A servo motor of 6.6 kg hangs on the rear of a planetary gearbox in a packing robot, and this part joins the two. Measured from the gearbox's rear face, the motor's flange must stand at 22 mm. The gearbox offers a 60 mm spigot 3 mm high and four M6 threads on a 78 mm circle. The motor has a 100 mm square flange, a 95 mm pilot 3.5 mm long and four M8 screws on a 115 mm circle, which enter 18 mm. Both circles have their holes on the diagonals. Between them turns a clamping hub of 44 mm diameter. Its M6 screw lies 11 mm from the gearbox face and 15 mm beside the axis, and must be reached with a key from above. The motor's torque peaks at 13 N m in both directions. Dry hall, 300 a year.

The part must centre two round pilots on one axis and let a key through. It is milled from aluminium 6061, as a 100 mm square that matches the motor's flange.

A 60 mm bore runs right through. It fits the gearbox spigot and leaves 8 mm all round the hub. The motor side has a 95 mm recess 4 mm deep, so the 3.5 mm pilot can't bottom.

The two screw circles share the diagonals, so the M6 heads go inside the recess. They sit in 11 mm counterbores, on 8 mm of metal, and end 4 mm below the recess floor. The motor then covers them. The M8 holes are tapped in the adapter itself. With 18 mm of screw they hold over 2 diameters, enough in aluminium.

A 10 mm key hole enters from the top edge, 11 mm from the gearbox face and 15 mm off centre, in line with the clamp screw.

The model, in CadQuery:

```python
"""Motor adapter. Between gearbox (z = 0) and motor; the key hole leads to the input clamp's screw.
On the robot y points up. Sizes named _Y are measured along z, from the front of the robot's base plate."""

import math
import cadquery as cq

LEAD = 0.5  # chamfer of the bores' mouths and the outer edges
CASE_END_Y = 98
CASE_SPIGOT_D = 60
INPUT_CLAMP_X, INPUT_CLAMP_Y = 15, 109
MOTOR_Y = 120
MOTOR_W = 100
MOTOR_PILOT = 95
MOTOR_PCD = 115
ADAPTER_PCD, ADAPTER_SEAT, ADAPTER_RECESS, ADAPTER_CORNER, KEY_HOLE_D = 78, 8, 4, 10, 10
CLEAR = {5: 5.5, 6: 6.6, 8: 9, 12: 12.5}


def polar(r, angle):
    return r * math.cos(math.radians(angle)), r * math.sin(math.radians(angle))


def ring_of(diameter, count, start=0):
    return [polar(diameter / 2, start + 360 * k / count) for k in range(count)]


ADAPTER_T = MOTOR_Y - CASE_END_Y
ADAPTER_HOLES, MOTOR_HOLES = ring_of(ADAPTER_PCD, 4, 45), ring_of(MOTOR_PCD, 4, 45)

floor = ADAPTER_T - ADAPTER_RECESS
key_hole = (
    cq.Workplane("XZ", origin=(INPUT_CLAMP_X, 0, INPUT_CLAMP_Y - CASE_END_Y))
    .circle(KEY_HOLE_D / 2)
    .extrude(-MOTOR_W)
)
adapter = (
    cq.Workplane("XY")
    .rect(MOTOR_W, MOTOR_W)
    .extrude(ADAPTER_T)
    .edges("|Z")
    .fillet(ADAPTER_CORNER)
    .faces(">Z")
    .workplane(origin=(0, 0, 0))
    .hole(CASE_SPIGOT_D)
    .faces(">Z")
    .workplane(origin=(0, 0, 0))
    .hole(MOTOR_PILOT, ADAPTER_RECESS)  # IEC 72 flange FF115
    .faces("<Z or >Z")
    .edges()
    .chamfer(LEAD)
    .faces(">Z")
    .workplane(offset=-ADAPTER_RECESS, origin=(0, 0, 0))
    .pushPoints(ADAPTER_HOLES)
    .cboreHole(CLEAR[6], 11, floor - ADAPTER_SEAT)
    .faces(">Z")
    .workplane(origin=(0, 0, 0))
    .pushPoints(MOTOR_HOLES)
    .hole(8)
    .cut(key_hole)
)

result = adapter
```
